In the middle of the robot's floor a large gear turns round a camera that looks down at floor codes. This part carries the gear's bearing.

Heights are from the machined land on the floor, which is 142 mm across, with an 86 mm hole through it and four M6 threads on a 124 mm circle. The bearing is a 61820, 100 x 125 x 13 mm, and its lower face must sit at 33. A 3 mm steel ring on top clamps the inner race, pulled down by four M5 posts on an 88 mm circle that also hold the camera. The camera needs a clear view 70 mm wide. The gear pushes sideways with up to 1 kN. Temperature is 5 to 40 °C. One per robot, 200 a year.

The camera needs a hole where a shaft would normally be, so the hub is a tube with a 76 mm bore. All its faces are round and must run true to each other, which makes it a turning job; 6061-T6 is stiff enough for 1 kN on so wide a tube.

A spigot 85.95 mm across and 3 mm deep centres it in the floor, and a 140 x 9 mm flange takes the screws. A 106 mm shoulder at 33 carries the inner race. The journal stops at 45.8, 0.2 mm below the bearing's top, so the ring clamps the race and not the hub.

Aluminium grows more than the bearing: 100 x 12e-6 x 20 = 0.024 mm from 20 to 40 °C. The journal is therefore 99.96 mm, which leaves room for that. The M5 threads run down the middle of the 12 mm wall, with 3.5 mm of metal on each side.

The part in CadQuery (millimetres):

```python
"""Centre hub."""

import math
import cadquery as cq


def polar(r, angle):
    return r * math.cos(math.radians(angle)), r * math.sin(math.radians(angle))


def bolt_circle(d, count, start=45):
    return [polar(d / 2, start + 360 * k / count) for k in range(count)]


CLEAR = {3: 3.4, 4: 4.5, 5: 5.5, 6: 6.6, 8: 9}  # ISO 273, medium
LEAD_IN = 0.5
PILOT_PLAY = 0.05
GROUND = 25
FLOOR_T = 8
FLOOR_Z = GROUND + FLOOR_T
GEAR_Z = 65
FACING = 1
LAND_Z = FLOOR_Z - FACING
FLANGE_T, SPIGOT_H = 9, 3
CENTRE_BEARING = (100, 125, 13)
CENTRE_PLAY = 0.04  # room for the aluminium hub to grow in the clamped inner ring
CENTRE_FLANGE = 140
CENTRE_SPIGOT = 86
CENTRE_BORE = 76
CENTRE_SHOULDER = 106
CENTRE_SCREWS, CAMERA_POSTS = bolt_circle(124, 4), bolt_circle(88, 4)
CLAMP_Z = GEAR_Z + CENTRE_BEARING[2]


def stepped(z, steps, hollow=False):
    """The line (r, z) of a turned outside or bore, from z up through steps (diameter, top); edges that stand out are chamfered."""
    way, line = -1 if hollow else 1, []
    for k, (d, top) in enumerate(steps):
        low, high = (not 0 <= n < len(steps) or way * (d - steps[n][0]) > 4 * LEAD_IN for n in (k - 1, k + 1))
        line += [(d / 2 - way * LEAD_IN, z), (d / 2, z + LEAD_IN)] if low else [(d / 2, z)]
        line += [(d / 2, top - LEAD_IN), (d / 2 - way * LEAD_IN, top)] if high else [(d / 2, top)]
        z = top
    return line


def turned(z, outside, inside):
    profile = stepped(z, outside) + stepped(z, inside, hollow=True)[::-1]
    return cq.Workplane("XZ").polyline(profile).close().revolve(360, (0, 0, 0), (0, 1, 0))


top = CLAMP_Z - LAND_Z - 0.2  # short of the bearing, so that the ring clamps it
hub = turned(
    -SPIGOT_H,
    [
        (CENTRE_SPIGOT - PILOT_PLAY, 0),
        (CENTRE_FLANGE, FLANGE_T),
        (CENTRE_SHOULDER, GEAR_Z - LAND_Z),
        (CENTRE_BEARING[0] - CENTRE_PLAY, top),
    ],
    [(CENTRE_BORE, top)],
)
hub = (
    hub.copyWorkplane(cq.Workplane("XY", origin=(0, 0, FLANGE_T)))
    .pushPoints(CENTRE_SCREWS)
    .hole(CLEAR[6], FLANGE_T)
)
hub = (
    hub.copyWorkplane(cq.Workplane("XY", origin=(0, 0, top)))
    .pushPoints(CAMERA_POSTS)
    .hole(5, 12)
)

result = hub
```
